Please design the hinge pin for a small robot's sprung wheel carrier. The carrier is a folded, powder-coated steel channel, nominally 50 mm over its two cheeks, each 4 mm thick with a 10 mm hole. Bends and coat can make it about a millimetre wider. Between the cheeks stands a fixed block, 39 mm wide, with a 10 mm plastic plain bush at each end. The pin goes in from the wheel side after the carrier is in place, must stay in for years of small swings of ±5 degrees, and must come out again for service. There is free space beyond both cheeks, at least 15 mm. The outer cheek loads the pin with up to 320 N, about 8 mm from the middle of the nearest bush. Dry indoor floors; 240 pins a year.

A head on one side and a retaining clip on the other let the pin go in from the wheel side and come out without force.

It is turned from C45 in one set-up and blackened. The shank is 9.96 mm, to run freely in 10 mm bushes. The cheeks' holes leave it the same 0.04 mm, but a powder coat 0.06 mm thick closes them by 0.12 mm, and the pin then does not go in. So the carrier's designer is asked to have both holes reamed to 10 mm, in line, after coating. That leaves bare steel in them, which dry indoor floors allow. Bending is small: 320 N x 8 mm = 2.6 N m over 98 mm³, or 26 MPa. The bushes set the diameter, not strength.

The head is 14 mm across and 3 mm thick, too large for the cheek's hole. The groove, 8 mm in diameter and 1.05 mm wide for a DIN 6799 clip, starts 51.2 mm from the head. That is 1.2 mm more than the nominal carrier, so one that comes out a millimetre wide still lets the clip snap in. Four millimetres of shank beyond the start of the groove back the clip up, and a 0.8 mm chamfer finds the bushes.

CAD program (build123d, mm):

```python
"""Pivot pin. The head's underside at z = 0, the shank along +z."""

from build123d import *

CARRIER_W = 50
PIN_D = 10
PIN_HEAD = (14, 3)
CLIP_GROOVE = (8, 1.05, CARRIER_W + 1.2)  # DIN 6799 8: diameter, width, distance from the pin's head, with room for the carrier's bends and coat
PIN_PLAY = 0.04  # on the diameter, in the bushes and in the cheeks' holes, which must be reamed after coating
LOW = (Align.CENTER, Align.CENTER, Align.MIN)


def tube(outer, bore, long):
    with BuildPart() as body:
        Cylinder(outer / 2, long, align=LOW)
        Cylinder(bore / 2, long, align=LOW, mode=Mode.SUBTRACT)
    return body.part


def turned(profile):
    """A solid of revolution about z, from the (radius, z) corners of its half section."""
    with BuildPart(mode=Mode.PRIVATE) as body:
        with BuildSketch(Plane.XZ):
            Polygon(*profile, align=None)
        revolve(axis=Axis.Z)
    return body.part


PIN_L = CLIP_GROOVE[2] + 4

r = (PIN_D - PIN_PLAY) / 2
with BuildPart() as pin:
    add(turned([(0, -PIN_HEAD[1]), (PIN_HEAD[0] / 2, -PIN_HEAD[1]), (PIN_HEAD[0] / 2, 0), (r, 0), (r, PIN_L - 0.8), (r - 0.8, PIN_L), (0, PIN_L)]))
    with Locations((0, 0, CLIP_GROOVE[2])):
        add(tube(PIN_D + 1, *CLIP_GROOVE[:2]), mode=Mode.SUBTRACT)

result = pin.part
```
